In a pressure cooker's lid this piece shows that there is pressure, closes the air vent and blocks the lock. Heights are from the lid's top face.
- The lid is 1.5 thick with an 8.4 hole. A silicone ring, 12 x 3.8 x 2, is pushed on from beneath and must close the hole after 4 mm of lift.
- Air and first steam must get out before that.
- A guide above has a 6.4 bore from 6.4 to 11.5.
- The lock's slider lies from 11.7 to 14.7. Its keyhole has a 7.2 round end and a 4.3 slot. Down, the float must let the slider move; up, it must block it against 60 N. With the slot over it, it must not be able to seal.
- Its top shows in a 4 hole of the cover, whose mouth is at 30.4, and must stay out of a fingertip's reach.
- It must lift below 4 kPa and drop by itself.
- Output: 100,000 a year.

Low weight makes it lift early, so it is turned from aluminium 6061 and anodised red to be seen. With its seal it weighs about 2.6 g. Over the 8.4 mm hole that is 0.026 N / 55 mm², or about 0.5 kPa.

A 10.5 mm collar rests on the lid. Air nudges it up and escapes past a 7 mm waist, which leaves 17 mm² of the hole open. A cone and an 8 mm land below the waist then centre the float as the ring closes. The ring sits in a 4.5 mm neck, over a tapered knob that it stretches across.

The 6 mm pin ends at 10.5, so the slider passes over it. After 4 mm of lift it stands 2.8 mm up in the round end and can't enter the slot. If the slot is already there, only the 3.5 mm stem fits; the pin stops after 1.2 mm, and the ring stays off the lid.

The stem ends at 25.5 and rises to 29.5, 0.9 mm inside the cover's hole.

The part in CadQuery (millimetres):

```python
"""Float."""

import cadquery as cq

LID_T = 1.5
FLOAT_LIFT = 4
FLOAT_D = 8
FLOAT_WAIST = 7
FLOAT_NECK = 4.5
FLOAT_KNOB = 6.5
FLOAT_STEM, FLOAT_TOP, FLOAT_PIN, FLOAT_PIN_TOP, FLOAT_COLLAR, FLOAT_COLLAR_H = 3.5, 25.5, 6, 10.5, 10.5, 2
FLOAT_SEAL_BORE = 3.8
FLOAT_SEAL_T = 2
FLOAT_SEAL_Z = -LID_T - FLOAT_LIFT


def turned(points):
    """A solid of revolution about z through (r, z) points."""
    return cq.Workplane("XZ").polyline(points).close().revolve(360, (0, 0, 0), (0, 1, 0))


def float_outline():
    """From the top: stem, locking pin, collar, the waist that lets air and steam by, a centring cone and land, the seal's neck and the tapered knob under it."""
    stem, pin, collar, waist, land, neck, knob = (d / 2 for d in (FLOAT_STEM, FLOAT_PIN, FLOAT_COLLAR, FLOAT_WAIST, FLOAT_D, FLOAT_NECK, FLOAT_KNOB))
    low = FLOAT_SEAL_Z - FLOAT_SEAL_T
    return [(stem - 0.8, FLOAT_TOP), (stem, FLOAT_TOP - 0.8), (stem, FLOAT_PIN_TOP), (pin - 0.3, FLOAT_PIN_TOP), (pin, FLOAT_PIN_TOP - 0.3), (pin, FLOAT_COLLAR_H),
            (collar, FLOAT_COLLAR_H), (collar, 0), (waist, 0), (waist, FLOAT_SEAL_Z + 2), (land, FLOAT_SEAL_Z + 0.7), (land, FLOAT_SEAL_Z),
            (neck, FLOAT_SEAL_Z), (neck, low), (knob, low), (knob, low - 0.8), (FLOAT_SEAL_BORE / 2, low - 2.5)]


outline = float_outline()

result = turned([(0, outline[0][1]), *outline, (0, outline[-1][1])])
```
